One side of a robot's forearm is cut flat, 52 mm from its centre plane, and the motor leads lie there in the open. They need a cover that continues the forearm's rounded outline and comes off for repairs. Positions count from the wrist axis, along the forearm and up or down from its centreline. The flat runs from 172 mm behind to about 46 ahead; its half height is about 50 mm at most and 42 at the wrist. M3 threads stand at 122 behind, ±40; 25 behind, ±37; and 34 ahead, ±14. Two 11 mm plug couplings, 84 to 120 behind, reach 58.5 mm from the centre plane, and so do the leads near the wrist. Indoor use, knocks from trainees, 300 a year.

To follow a surface that curves in both directions, sheet metal would need forming tools of its own. A moulded ABS shell takes the shape directly. It is about 217 mm long and bulges up to 15 mm from the flat, with a 2.5 mm wall. Over the couplings 5 to 6 mm stay free.

The sides lean in toward the outside and both ends have 1 degree of draft, so that the shell can leave the mould in one straight pull. The forearm's outline alone would end at the front tip in a flat about 10 mm wide and 7 mm high, which has no draft inside or out and would drag. So the shell stops just short of it, 45.5 mm ahead, on a face that leans by 1 degree. This takes about 0.17 mm off the tip at the forearm and 0.3 at its outer edge. At the rear end the inside corner has a 1.5 mm radius, and the roots of the screw posts 0.8, because sharp corners are where knocked plastic cracks.

Six posts reach down to the flat. Each screw head sits in a well on 2.5 mm of plastic, so every screw can be a short M3 × 8, whatever the height of the shell above it.

The model, in CadQuery:

```python
"""Cable cover."""

import math

import cadquery as cq

FOREARM_LENGTH = 355  # J3 to the wrist centre
MOULD_DRAFT = 1
SEAM = 1  # gap between two links
NECK_R, NECK_END = 48.5, 83
FOREARM_REAR = NECK_END + SEAM - FOREARM_LENGTH
FORK_R = 46
FOREARM_ROWS = [  # x from the wrist centre, half width, half height, fullness (2 an ellipse, 6 nearly square)
    (FOREARM_REAR, NECK_R, NECK_R, 2), (-256, NECK_R, NECK_R, 2), (-235, 51, 49.5, 2.2), (-210, 57, 51.5, 2.9), (-180, 63, 53, 3.8),
    (-150, 66, 54, 4.6), (-115, 67, 54, 5), (-70, 66, 52, 5.3), (-30, 63.5, 48.5, 5.5), (0, 62, FORK_R, 5.5)]
CHEEK_OUT = 52
COVER_REAR = -172
COVER_FRONT = 45.5  # just short of the skin's square tip, which has no draft
CLEAR = {3: 3.4, 4: 4.5, 5: 5.5, 6: 6.6}
COUNTERBORE = {3: 6, 4: 8, 5: 10, 6: 11}
COVER_WALL = 2.5
COVER_ROOT, POST_ROOT = 1.5, 0.8  # fillets between a cover's walls, and round its screw posts
COVER_SPOTS = [(-122, 40), (-25, 37)]
TIP_SPOTS = [(34, 14)]
COVER_SEAT = 54.5  # under the covers' screw heads


def rods(r, y, length, taper, spots):
    """Round rods outward from y, which narrow by the angle taper."""
    end = r - length * math.tan(math.radians(taper))
    return cq.Compound.makeCompound(
        [cq.Solid.makeCone(r, end, length, cq.Vector(x, y, z), cq.Vector(0, -1, 0)) for x, z in spots])


def section(x, half, above, below, n, slope=0):
    """A full, rounded outline across x; both halves lean in from z = 0 by slope."""
    edges = []
    for top in (above, -below):
        lean = min(slope * abs(top), 0.6 * half)
        turns = [k * math.pi / 400 for k in range(401)]
        rise = [abs(math.sin(t)) ** (2 / n) if 0 < k < 400 else 0 for k, t in enumerate(turns)]
        fine = [cq.Vector(x, (half - lean * r) * math.copysign(abs(math.cos(t)) ** (2 / n), math.cos(t)), top * r) for t, r in zip(turns, rise)]
        run = [0]
        for a, b in zip(fine, fine[1:]):
            run.append(run[-1] + (b - a).Length)
        points = [fine[0]]
        for k in range(1, 12):
            s = run[-1] * k / 12
            i = max(j for j, length in enumerate(run) if length <= s)
            points.append(fine[i] + (fine[i + 1] - fine[i]) * ((s - run[i]) / (run[i + 1] - run[i])))
        points.append(fine[-1])
        ways = [cq.Vector(0, -lean, way * top).normalized() * (run[-1] / 12) for way in (1, -1)]
        edges.append(cq.Edge.makeSpline(points, tangents=ways, parameters=list(range(13)), scale=False))
    return cq.Wire.assembleEdges(edges)


def even(rows, count):
    """Rows at even steps, on curves through the given ones that never overshoot them."""
    steps = [math.hypot(b[0] - a[0], max(abs(b[1] - a[1]), abs(b[2] - a[2]))) for a, b in zip(rows, rows[1:])]
    rates = [[(v - u) / h for u, v in zip(a, b)] for a, b, h in zip(rows, rows[1:], steps)]
    slopes = [rates[0], *([2 * p * q / (p + q) if p * q > 0 else 0 for p, q in zip(a, b)] for a, b in zip(rates, rates[1:])), rates[-1]]
    out = []
    for i in range(count):
        s, k = i * sum(steps) / (count - 1), 0
        while k < len(steps) - 1 and s > steps[k]:
            s, k = s - steps[k], k + 1
        t, h = s / steps[k], steps[k]
        out.append([(1 + 2 * t) * (1 - t) ** 2 * a + t * (1 - t) ** 2 * h * p + t * t * (3 - 2 * t) * b + t * t * (t - 1) * h * q
                    for a, b, p, q in zip(rows[k], rows[k + 1], slopes[k], slopes[k + 1])])
    return out


def forearm_skin(wall=0):
    """Forearm and side covers as one body; with a wall, the room inside."""
    rows = [(x, half - wall, high - wall, n) for x, half, high, n in FOREARM_ROWS]
    _, half, r, n = rows[-1]
    rows += [(r * math.sqrt(1 - f * f), half - 3 * (1 - f), r * f, n) for f in (0.99, 0.97, 0.93, 0.87, 0.8, 0.7, 0.6, 0.5, 0.4, 0.3, 0.2, 0.12)]
    return cq.Solid.makeLoft([section(x, half, high, high, n, math.tan(math.radians(1.5))) for x, half, high, n in even(rows, 32)])


def both(spots):
    return [(x, way * z) for x, z in spots for way in (1, -1)]


NEAR_SPOTS = both(COVER_SPOTS + TIP_SPOTS)


def cover_body(inset=0):
    body = (
        cq.Workplane("XZ", origin=((COVER_REAR + 0.4 + COVER_FRONT) / 2, inset - CHEEK_OUT, 0))
        .rect(COVER_FRONT - COVER_REAR - 0.4 - 2 * inset, 150)
        .extrude(30, taper=MOULD_DRAFT)  # the taper drafts both ends
        .intersect(cq.Workplane(obj=forearm_skin(inset)))
    )
    if inset:
        body = body.faces("<X").edges().filter(lambda e: e.Center().y < -CHEEK_OUT).fillet(COVER_ROOT)
    return body


def cover_room():
    """The inside of a side cover, round its screw posts."""
    return (
        cover_body(COVER_WALL)
        .cut(rods(4.5, -CHEEK_OUT, 20, -MOULD_DRAFT, NEAR_SPOTS))
        .faces("%CONE")
        .edges()
        .filter(lambda e: e.geomType() != "LINE" and e.Center().y < -CHEEK_OUT - 1)
        .fillet(POST_ROOT)
    )


# The counterbores of a moulded piece, with draft
screw_wells = rods(COUNTERBORE[3] / 2, -COVER_SEAT, 80 - COVER_SEAT, -0.7 * MOULD_DRAFT, NEAR_SPOTS)
screw_holes = (
    cq.Workplane("XZ", origin=(0, -CHEEK_OUT, 0))
    .pushPoints(NEAR_SPOTS)
    .circle(CLEAR[3] / 2)
    .extrude(80 - CHEEK_OUT)
)

result = cover_body().cut(cover_room()).cut(screw_wells).cut(screw_holes)
```
